The drive wheel of a robot vacuum and its last gear share one axle. Positions run outward from the wheel hub's inboard face.

- Wheel hub: plastic, bore 3.42 mm, from 0 to 9.3 mm.
- Two sintered bushes, bore 4 mm: 9.5 to 13.5 mm and 30.8 to 34.8 mm.
- Gear hub: acetal, bore 3.97 mm, from 22 to 30.6 mm.
- The gearcase floor ends at 20.6 mm. Nothing may pass 35.9 mm.
- The axle goes in from the gear's side, through the inner bush. The wheel is pressed on last, with the case closed, and that force must not shift the gear on its seat.
- Torque peaks at 0.5 N·m. The tyre, 34 mm in radius and centred at 9 mm, takes 35 N upward and 20 N sideways.
- Yearly need: 400,000.

Plastic hubs must take torque from a thin steel shaft, so both seats are knurled and pressed with 0.08 mm of interference: 3.5 mm under the wheel and 4.05 mm under the gear. The wheel's seat is the smaller, so its knurl passes the inner bush without touching it. Between and beyond the seats the shaft is 3.97 mm, for 0.03 mm of play in the bushes.

A collar, 6 mm across and 1.2 mm thick, ends where the gear hub starts. When the wheel is pressed on, the collar bears on the gear, and the gear on the outer bush.

The side force bends the wheel's seat most: 20 × 34 plus a little from the 35 N gives about 690 N·mm, or 163 MPa at 3.5 mm. Hardened boron steel holds that easily.

Cold heading forms the collar from wire with hardly any waste. The bush diameters are ground after hardening. The ends are chamfered to lead into the bores.

CAD program (CadQuery, mm):

```python
"""Axle. Knurled under the wheel and under the gear; the collar passes the force that presses the wheel on to the gear and the cover.

z runs outward from the axle's inboard end, which lies 1 mm outward of the wheel hub's inboard face: add 1 for the brief's positions."""

import cadquery as cq

AXLE_D, AXLE_SEAT, AXLE_KNURL, AXLE_L = 3.97, (3.5, 8.2), (21.5, 29), 33.7
COLLAR_D = 6
COLLAR = (19.8, 21)
GEAR_SEAT_D = 4.05


def peg(d, z0, z1):
    """A round of this diameter from z0 to z1."""
    return cq.Workplane("XY").workplane(offset=z0).circle(d / 2).extrude(z1 - z0)


r, (seat, long) = AXLE_D / 2, AXLE_SEAT
axle = (
    cq.Workplane("XZ")
    .polyline([(0, 0), (seat / 2 - 0.25, 0), (seat / 2, 0.45), (seat / 2, long), (r, long + 0.5), (r, AXLE_L - 0.45), (r - 0.25, AXLE_L), (0, AXLE_L)])
    .close()
    .revolve(360, (0, 0, 0), (0, 1, 0))
    .union(peg(COLLAR_D, *COLLAR))
    .union(peg(GEAR_SEAT_D, COLLAR[1], AXLE_KNURL[1]))
)

result = axle
```
